- Purpose: holds the sensor that reads a cart's steering angle off an eccentric hub.
- Datum: steering axis and the top of the 8 mm steel deck.
- Sensor: M12 x 1 barrel, 45 long, pointing level at the axis, 52 above the deck, its face 37 from the axis. One M12 nut locks it.
- The hub turns with the steering and reaches out to 39 on its far side; the gap to the sensor is 5 mm with the wheels straight and 1.2 at the right lock.
- Below the hub stands a bearing housing of radius 35.
- The control looks for changes of 3 degrees, about 0.25 mm of gap. The sensor must not shift by a tenth of that under a 30 N knock.
- The gap is set at assembly.
- Dry, under a cover. 300 a year.

Stiffness rules here, since a bent bracket reads as a turned wheel. A plain upright plate does it: S235, 32 wide and 5 thick, welded to the deck along its lower edge.

A 30 N knock at the sensor's height bends it 30 x 52³/(3 x 205,000 x 333) = 0.02 mm, inside the 0.025 allowed. At 4 mm it would be 0.04.

The sensor's hole is tapped M12 x 1 in the plate itself. Five turns of thread hold the barrel, the gap is set by screwing it in or out, and the single nut locks it.

The plate ends 16 mm above the sensor's axis with 8 mm corners, so it keeps 10 mm of metal round the thread. It is laser-cut, and the thread is masked when the frame is powder coated.

The part in CadQuery (millimetres):

```python
"""Sensor bracket. The origin is on the sensor's axis, in the plate's face toward the steering axis and 55 from that axis. y is up, with the deck's top at y = -52, and z runs away from the steering axis."""

import cadquery as cq

DECK_Z = 320
DECK_T = 8
DECK_TOP = DECK_Z + DECK_T
HOUSING_Z1 = 375
LEVER_T = 8
LEVER_Z = HOUSING_Z1 + 1
CORNER_Z = LEVER_Z + LEVER_T / 2
CORNER_BRACKET = (32, 5)


w, t = CORNER_BRACKET
bracket = (
    cq.Workplane("XY", origin=(0, DECK_TOP - CORNER_Z, 0))
    .box(w, w / 2 - (DECK_TOP - CORNER_Z), t, centered=(True, False, False))
    .edges("|Z and >Y")
    .fillet(8)
    .faces(">Z")
    .workplane(origin=(0, 0, 0))
    .hole(12)
)

result = bracket
```
